A lamp or loudspeaker of up to 1 kg, with a footprint of up to 110 x 60 mm, hangs under a drone's nose from this piece. It is screwed up against four clamps on two rails; from a point midway between the rails, in line with the front clamps, the M3 threads lie at x = ±62.7 and ±81.3 mm, at 0 and 45 mm aft, and the clamps reach out to x = ±85. Three 3 mm leads with small plugs must drop through it on the centreline, 13 mm aft. The accessory pulls with 25 N in a hard climb, and 100 are needed a year.

Accessories differ, so the fitter will drill this plate to suit each one. Phenolic laminate is easy to drill, doesn't corrode and won't chafe the leads as a metal edge would. A router cuts the flat outline and all openings from sheet.

At 172 x 100 mm it just covers the clamps, and leaves clear space behind the lead slot for the accessory. The slot is 26 x 12 mm with 3 mm corners, wide enough to pass the plugs one after another.

The load bends the plate between the inner screws, 125 mm apart. With 25 N in the middle the moment is 25 × 125 / 4 = 780 N mm. Across the slot 88 mm of width remains, and at 2.5 mm thick the stress is about 9 MPa, which this laminate carries easily. Eight 3.4 mm holes take the screws.

The model, in build123d:

```python
"""Accessory plate.

The origin is the middle of the underside, 38 mm aft of the front clamps; y points aft, and z up towards the clamps.
SHELF_Y, SHELF_SLOT_Y and SHELF_CLAMPS count from the drone's centre, 235 mm aft of the front clamps.
"""

from build123d import *

CUT = Mode.SUBTRACT
CLEAR = {2.5: 2.9, 3: 3.4, 4: 4.5, 5: 5.5}
RAIL_X = 72
RAIL_SCREW_X = 9.3
SHELF, SHELF_T, SHELF_Y, SHELF_SLOT, SHELF_SLOT_Y = (172, 100), 2.5, -197, (26, 12), -222
SHELF_CLAMPS = (-235, -190)


def holes(points, d):
    with Locations(*points):
        Circle(d / 2, mode=CUT)


SHELF_HOLES = [(s * RAIL_X + u, y - SHELF_Y) for s in (1, -1) for y in SHELF_CLAMPS for u in (RAIL_SCREW_X, -RAIL_SCREW_X)]

with BuildPart() as plate:
    with BuildSketch():
        RectangleRounded(*SHELF, 4)
        holes(SHELF_HOLES, CLEAR[3])
        with Locations((0, SHELF_SLOT_Y - SHELF_Y)):
            RectangleRounded(*SHELF_SLOT, 3, mode=CUT)
    extrude(amount=SHELF_T)

result = plate.part
```
